- Ties together the two aluminium rails of a small quadcopter's canopy, and carries the antenna holder. 3,000 a year, at low cost.
- Datum: centreline at the rails' front end; s runs aft along them to their end at s 60.
- Rail inner faces: 6.5 mm from the centreline between s 18 and 55, 4.8 mm elsewhere. Outer faces: 8.3 mm, with a 0.6 mm chamfer.
- Slots through both rails at s 13.8 and 44, 1.6 mm high, for tabs 3.2 mm long. The joint is permanent.
- A clip-on hoop has a toe inside each rail at s 28.9, 4 mm long and reaching in to 5.4 mm from the centreline.
- The antenna holder snaps into a slot 3.4 x 8 mm, centred at s 52, in a plate 1.5 mm thick; it also hooks under the plate's rear end at s 60.
- Crashes try to spread or skew the rails.

Without this plate each rail would be held only at nose and tail. It is routed in one set-up from 1.5 mm phenolic laminate, the thickness that the slots and the antenna holder call for, and a cheap sheet.

Four tabs are bonded in the rails with a 0.05 mm glue line above and below. Laminate sold as 1.5 mm can be 0.15 mm thicker, and at 1.65 mm it won't enter the 1.6 mm slots, so the sheet is ordered sanded to between 1.4 and 1.5 mm. At 1.4 mm the glue lines grow to 0.1 mm, which epoxy still fills, and the antenna holder has 0.1 mm of play. The tabs end 7.7 mm from the centreline, level with the start of the rails' chamfer, so nothing stands out. A round cutter can't leave a sharp inside corner, so the plate is cut back beside the tabs with 0.8 mm radii; otherwise the corners would keep the tabs from seating.

Away from the tabs, the notches and the steps in the rails, the plate's edges stand 0.1 mm off the rails. Notches 6 mm long, cut in to 5.3 mm from the centreline, make room for the hoop's toes. Two windows, 7 mm wide, save mass where only the edges work.

CAD program (build123d, mm):

```python
"""Top plate."""

import math
from build123d import *

CHEEK_IN, CHEEK_OUT = 4.8, 8.3
CHEEK_CHAMFER = 0.6
BROW = (-35, 21.7)
SLOPE = 8.5  # the rails fall toward the tail
RAIL_IN = 6.5
RAIL_END_S = 60
THIN_S = (18, 55)  # where the rail is thinned from inside
CUTTER_R = 0.8  # inside corners
TOP_T = 1.5  # the most that the rails' slots take: order the sheet sanded to between 1.4 and 1.5
TOP_PLAY = 0.1
FRONT_TAB_S, REAR_TAB_S, TAB_L = 13.8, 44, 3.2
TOP_WINDOWS = [(25, 7, 10), (36, 7, 7)]  # middle, width, length
HOOP_Y = -6.4
TOE_T = 1.2
TOE_NOTCH = 6
MOUNT_SLOT = (3.4, 8, 52)  # width, length and middle of the slot for the antenna holder's foot


def rounded(corners, plane=Plane.XY):
    """A sketch through corners (x, y, radius)."""
    with BuildSketch(plane, mode=Mode.PRIVATE) as sketch:
        with BuildLine():
            Polyline([c[:2] for c in corners], close=True)
        make_face()
        for x, y, r in corners:
            if r:
                fillet(sketch.vertices().sort_by_distance((x, y, 0))[0], r)
    return sketch.sketch


def both_sides(half):
    return half + [(-x, y, r) for x, y, r in reversed(half) if x]


HOOP_S = (HOOP_Y - BROW[0]) / math.cos(math.radians(SLOPE))

narrow, wide, r = CHEEK_IN - TOP_PLAY, RAIL_IN - TOP_PLAY, CUTTER_R

def tab(s, root, tip):
    """A tab, with a relief for the cutter's radius at each side of its root."""
    a, b, deep = s - TAB_L / 2, s + TAB_L / 2, root - r - 0.1
    return [(root, a - 2.5 * r, 0), (deep, a - 2.5 * r, r), (deep, a, r), (tip, a, 0), (tip, b, 0), (deep, b, r), (deep, b + 2.5 * r, r), (root, b + 2.5 * r, 0)]

notch = [(x, HOOP_S + end * TOE_NOTCH / 2, radius) for end in (-1, 1) for x, radius in ((wide, 0), (RAIL_IN - TOE_T, r))[::-end]]
half = [(CHEEK_OUT - CHEEK_CHAMFER, FRONT_TAB_S - TAB_L / 2, 0), (CHEEK_OUT - CHEEK_CHAMFER, FRONT_TAB_S + TAB_L / 2, 0), (narrow - r, FRONT_TAB_S + TAB_L / 2, r), (narrow - r, THIN_S[0], r),
        (wide, THIN_S[0] + 2.5, 2), *notch, *tab(REAR_TAB_S, wide, CHEEK_OUT - CHEEK_CHAMFER), (wide, THIN_S[1] - 3, 2), (narrow, THIN_S[1] - 1, 2), (narrow, RAIL_END_S, 1.5)]
with BuildPart() as plate:
    extrude(rounded(both_sides(half)), TOP_T, dir=(0, 0, -1))
    with BuildSketch():
        for s, w, l in TOP_WINDOWS:
            with Locations((0, s)):
                RectangleRounded(w, l, 2)
        with Locations((0, MOUNT_SLOT[2])):
            RectangleRounded(*MOUNT_SLOT[:2], r)
    extrude(amount=-TOP_T, mode=Mode.SUBTRACT)

result = plate.part
```
